This shaft links the two gear stages of a servo press: it turns at 1,031 rpm in grease, two shifts a day, and carries about 15 N m from a gear wheel to a 67-tooth gear of module 1.5, 20° and −0.3 shift, 62.25 mm away, at 67:16. Forward from the rear face of its rear bearing, it runs in a 17×35×10 bearing at 0 to 10 and a 12×28×8 one at 53 to 61; the 67-tooth gear's rim lies at 12 to 32, and the gear wheel, with a 20 mm bore, 18 long, and a 6×6×14 key, starts at 33. The tooth force reaches 1.27 kN, and the yearly need is 300.

At 67:16 the pinion has 16 teeth and a root diameter of 21.2 mm. Bored for a 17 mm shaft it would keep 2 mm of wall, less than a keyway's depth, so I cut it on the shaft. Its +0.3 shift matches the mate's −0.3 and avoids undercut roots. The teeth are 22 wide, 1 past the mate's rim at each end.

The pinion's front end is the shoulder for the gear wheel. Ahead of it the shaft steps down from 20 to 16 to 12 mm, so wheel and front bearing slide on from that end. The wheel's seat is 20.02 mm, a shrink fit. At its relief, 18.5 mm across, 15 N m gives only 12 N/mm² in torsion.

The steel is 16MnCr5, hobbed between centres and case hardened for the flanks. The three seats are then ground between the same centres, which keeps them true to the teeth, and each has a 1.5 mm relief where the grinding wheel runs out.

CAD program (OpenSCAD, mm):

```openscad
// Countershaft. The second stage's pinion is cut on it, between its bearings.

$fn = 96;
eps = 0.01;

EDGE = 0.5;
RELIEF_W = 1.5;
CENTRE_D = 4;
BASE_T = 26;
WHEEL_WIDTH = 14;
COUNTER_PINION = [1.5, 16, 0.3, 22];  // module, teeth, shift, width
BACKLASH = 0.06;
PRESSURE_ANGLE = 20;
B6001 = [12, 17.1, 28, 8];  // bore, inner, outside, width
B6003 = [17, 22.8, 35, 10];
ABUTMENT = 4;
JOURNAL_TIGHT = 0.01;
WHEEL_KEY = [6, 6, 14, 3.5, 2.8];  // DIN 6885
SECOND_FLOOR_X = -69;  // the rear bearing's front face; names in _X are places forward from the gear case's front face
GEAR_X = -42;
HUB_L = 4;
WHEEL_TIGHT = 0.02;
SHAFT_D = 20;
COUNTER_X = SECOND_FLOOR_X - B6003[3];
COUNTER_L = B6001[3] - BASE_T - COUNTER_X;
// the wheel's seat, from and to, on the countershaft
start = GEAR_X - HUB_L - COUNTER_X;
end = GEAR_X + WHEEL_WIDTH - COUNTER_X;

// Half the outline of a disc with its outer edges broken.
module ring(d, z0, z1, edge = 0) {
    outside = edge > 0
        ? [[d / 2 - edge, z0], [d / 2, z0 + edge], [d / 2, z1 - edge], [d / 2 - edge, z1]]
        : [[d / 2, z0], [d / 2, z1]];
    polygon(concat([[0, z0]], outside, [[0, z1]]));
}

// The wheel's half-round run-out on a ground seat, which lies on that side of its shoulder.
module relief(d, shoulder, way)
    translate([d / 2, shoulder + way * RELIEF_W / 2]) circle(d = RELIEF_W);

// A shaft's ground end, tight in its bearing.
module journal(size, shoulder, end) {
    way = end > shoulder ? 1 : -1;
    root = shoulder - way * EDGE;
    difference() {
        ring(size[0] + JOURNAL_TIGHT, min(root, end), max(root, end), EDGE);
        relief(size[0] + JOURNAL_TIGHT, shoulder, way);
    }
}

// A 60 degree centre in the end at z, which goes in that way.
module centre_hole(z, way, d = CENTRE_D) {
    depth = d / 2 / tan(30);
    r = (depth + eps) * tan(30);
    polygon([[0, z + way * depth], [r, z - way * eps], [-r, z - way * eps]]);
}

// A round-ended seat in the top of a shaft.
module key_seat(d, z, key)
    translate([0, d / 2 - key[3], z])
        rotate([-90, 0, 0])
            hull()
                for (s = [-1, 1])
                    translate([0, s * (key[2] - key[0]) / 2, 0])
                        cylinder(d = key[0], h = key[1]);

// A smooth cubic curve through points, spaced by the chords between them.
function chords(p, i) = i == 0 ? 0 : chords(p, i - 1) + norm(p[i] - p[i - 1]);

// The slope at the first of four points, on the cubic through them.
function end_slope(p, t) =
    let (a = (p[1] - p[0]) / (t[1] - t[0]),
         b = (p[2] - p[1]) / (t[2] - t[1]),
         c = (p[3] - p[2]) / (t[3] - t[2]),
         ab = (b - a) / (t[2] - t[0]),
         bc = (c - b) / (t[3] - t[1]),
         abc = (bc - ab) / (t[3] - t[0]))
    a + ab * (t[0] - t[1]) + abc * (t[0] - t[1]) * (t[0] - t[2]);

// Relaxes the inner slopes until the curvature is continuous.
function slopes(p, t, m, rounds = 30) =
    rounds == 0 ? m : slopes(p, t, [
        for (i = [0 : len(p) - 1])
            i == 0 || i == len(p) - 1 ? m[i] :
            let (g = t[i] - t[i - 1], h = t[i + 1] - t[i])
            (3 * (h / g * (p[i] - p[i - 1]) + g / h * (p[i + 1] - p[i]))
                - h * m[i - 1] - g * m[i + 1]) / (2 * (g + h))
    ], rounds - 1);

function spline(p, steps = 6) =
    let (n = len(p) - 1,
         t = [for (i = [0 : n]) chords(p, i)],
         first = end_slope([for (i = [0 : 3]) p[i]], [for (i = [0 : 3]) t[i]]),
         last = end_slope([for (i = [0 : 3]) p[n - i]], [for (i = [0 : 3]) t[n - i]]),
         m = slopes(p, t, [for (i = [0 : n]) i == 0 ? first : i == n ? last : [0, 0]]))
    concat([
        for (i = [0 : n - 1], j = [0 : steps - 1])
            let (u = j / steps, v = 1 - u, h = t[i + 1] - t[i])
            p[i] * (1 + 2 * u) * v * v + m[i] * h * u * v * v
                + p[i + 1] * u * u * (3 - 2 * u) - m[i + 1] * h * u * u * v
    ], [p[n]]);

function at(r, a) = [r * cos(a), r * sin(a)];

// The points of an arc between its ends.
function arc(r, a0, a1, steps = 4) =
    [for (i = [1 : steps - 1]) at(r, a0 + (a1 - a0) * i / steps)];

function tip_diameter(gear) = gear[0] * (gear[1] + 2 + 2 * gear[2]);

// Half the angle of a tooth at a radius.
function half_angle(gear, r) =
    let (alpha = PRESSURE_ANGLE,
         pitch_r = gear[0] * gear[1] / 2,
         thickness = gear[0] * (PI / 2 + 2 * gear[2] * tan(alpha)) - BACKLASH,
         a = acos(min(pitch_r * cos(alpha) / r, 1)))
    (thickness / (2 * pitch_r) + tan(alpha) - tan(a)) * 180 / PI - alpha + a;

// An involute spur gear with a tooth on +X.
module gear_face(gear) {
    teeth = gear[1];
    root_r = gear[0] * teeth / 2 + gear[0] * (gear[2] - 1.25);
    tip_r = tip_diameter(gear) / 2;
    foot_r = root_r + 0.3 * gear[0];
    step = 360 / teeth;

    root_a = half_angle(gear, foot_r) + 0.2 * gear[0] / root_r * 180 / PI;
    tip_a = half_angle(gear, tip_r);
    flank = concat([at(root_r, -root_a)], [
        for (k = [0 : 5])
            let (r = foot_r + (tip_r - foot_r) * k / 5)
            at(r, -half_angle(gear, r))
    ]);
    rising = spline(flank);
    falling = [for (i = [len(rising) - 1 : -1 : 0]) [rising[i][0], -rising[i][1]]];
    tooth = concat(rising, arc(tip_r, -tip_a, tip_a),
                   falling, arc(root_r, root_a, step - root_a));

    polygon([
        for (k = [0 : teeth - 1], p = tooth)
            let (c = cos(k * step), s = sin(k * step))
            [c * p[0] - s * p[1], s * p[0] + c * p[1]]
    ]);
}

// A gear's body from its rear face at z.
module toothed(gear, z)
    translate([0, 0, z]) linear_extrude(height = gear[3]) gear_face(gear);

module shaft_profile()
    difference() {
        union() {
            ring(B6003[0] + ABUTMENT, B6003[3], start);
            ring(SHAFT_D + WHEEL_TIGHT, start - EDGE, end, EDGE);
            ring(B6001[0] + ABUTMENT, end, COUNTER_L - B6001[3]);
            journal(B6003, B6003[3], 0);
            journal(B6001, COUNTER_L - B6001[3], COUNTER_L);
        }
        relief(SHAFT_D + WHEEL_TIGHT, start, 1);
        centre_hole(0, 1);
        centre_hole(COUNTER_L, -1);
    }

difference() {
    union() {
        toothed(COUNTER_PINION, start - COUNTER_PINION[3]);
        rotate_extrude() shaft_profile();
    }
    key_seat(SHAFT_D, (start + end) / 2, WHEEL_KEY);
}
```
